On each side of a patient-lifting bracket two horizontal steel tubes, both 28.575 mm outside, run forward one above the other with their axes 189 mm apart, and this part ties them together so that they work as a truss. Its axis leaves the lower tube's axis 238 mm ahead of the column and leans back as it rises, at 65 degrees to the tubes, and it has to hand on a vertical force of 1,175 N from a wearer and an armrest. Indoors, next to people's hands; 20 a year.

Leaning back from the loaded end, the strut is in tension: 1,175/sin 65° = 1.3 kN. Buckling is therefore no concern, and almost any section would carry it.

I use S355 tube of 28.575 × 2 mm, the same outside diameter as its neighbours. Its 167 mm² sees 8 MPa. Equal diameters mean that one notching cutter fits both ends, and that the joint has no ledge to catch a hand.

The tube is sawn and then coped at 65 degrees, so that each end wraps the round of the tube it meets and can be welded all along the seam. The ends stop 9 mm short of the other tubes' axes, which trims off the thin tips of the cope and leaves over half of each end's rim square. There its outer edge stands up to 2.6 mm off the tube and its inner edge just under 1 mm, a groove that the weld has to fill. The axes cross 208.5 mm apart, so the finished strut is 190.5 mm long.

The part in build123d (millimetres):

```python
"""Strut, drawn upright: z runs up its own axis from the point where that crosses the lower tube's axis."""

import math
from build123d import *

TUBE_D = 28.575
TUBE_WALL = 2
ARM_Z = 1229
BRACE_Z = 1040
STRUT_ANGLE = 65
COPE = 9  # a coped end stops this far short of the other tube's axis
RISE = ARM_Z - BRACE_Z
STRUT_L = RISE / math.sin(math.radians(STRUT_ANGLE)) - 2 * COPE


def rounded_corner(before, corner, after):
    """Start, middle and end of the arc at a corner (x, y, radius)."""
    p = Vector(corner[:2])
    if len(corner) < 3:
        return p, p, p
    a, b = (Vector(before[:2]) - p).normalized(), (Vector(after[:2]) - p).normalized()
    half, r = math.radians(a.get_angle(b)) / 2, corner[2]
    return p + a * (r / math.tan(half)), p + (a + b).normalized() * (r / math.sin(half) - r), p + b * (r / math.tan(half))


def profile(points, plane=Plane.XY):
    """A sketch through corners (x, y) or (x, y, radius)."""
    if sum(a[0] * b[1] - a[1] * b[0] for a, b in zip(points, points[1:] + points[:1])) < 0:
        points = points[::-1]
    arcs = [rounded_corner(points[k - 1], p, points[(k + 1) % len(points)]) for k, p in enumerate(points)]
    with BuildSketch(plane) as sketch:
        with BuildLine():
            for k, (start, middle, end) in enumerate(arcs):
                if (start - arcs[k - 1][2]).length > 1e-6:
                    Line(arcs[k - 1][2], start)
                if (end - start).length > 1e-6:
                    ThreePointArc(start, middle, end)
        make_face()
    return sketch.sketch


def chamfered(section):
    """A turned section as points (radius, z), with its chamfers cut."""
    corners, points = [Vector(p[0] / 2, p[1]) for p in section], []
    for k, p in enumerate(corners):
        near = (corners[k - 1], corners[(k + 1) % len(corners)])
        points += [p + (q - p).normalized() * section[k][2] for q in near] if len(section[k]) > 2 else [p]
    return [(p.X, p.Y) for p in points]


def revolve_z(section, mode=Mode.ADD):
    revolve(profile(chamfered(section), Plane.XZ), Axis.Z, mode=mode)


def ring(bore, outside, z0, z1, *edge, mode=Mode.ADD):
    inner = edge if bore else ()
    revolve_z([(bore, z0, *inner), (outside, z0, *edge), (outside, z1, *edge), (bore, z1, *inner)], mode)


with BuildPart() as strut:
    ring(TUBE_D - 2 * TUBE_WALL, TUBE_D, COPE, COPE + STRUT_L)
    with Locations(*[Pos(0, 0, z) * Rot(0, -STRUT_ANGLE, 0) for z in (0, STRUT_L + 2 * COPE)]):
        Cylinder(TUBE_D / 2, 3 * TUBE_D, mode=Mode.SUBTRACT)

result = strut.part
```
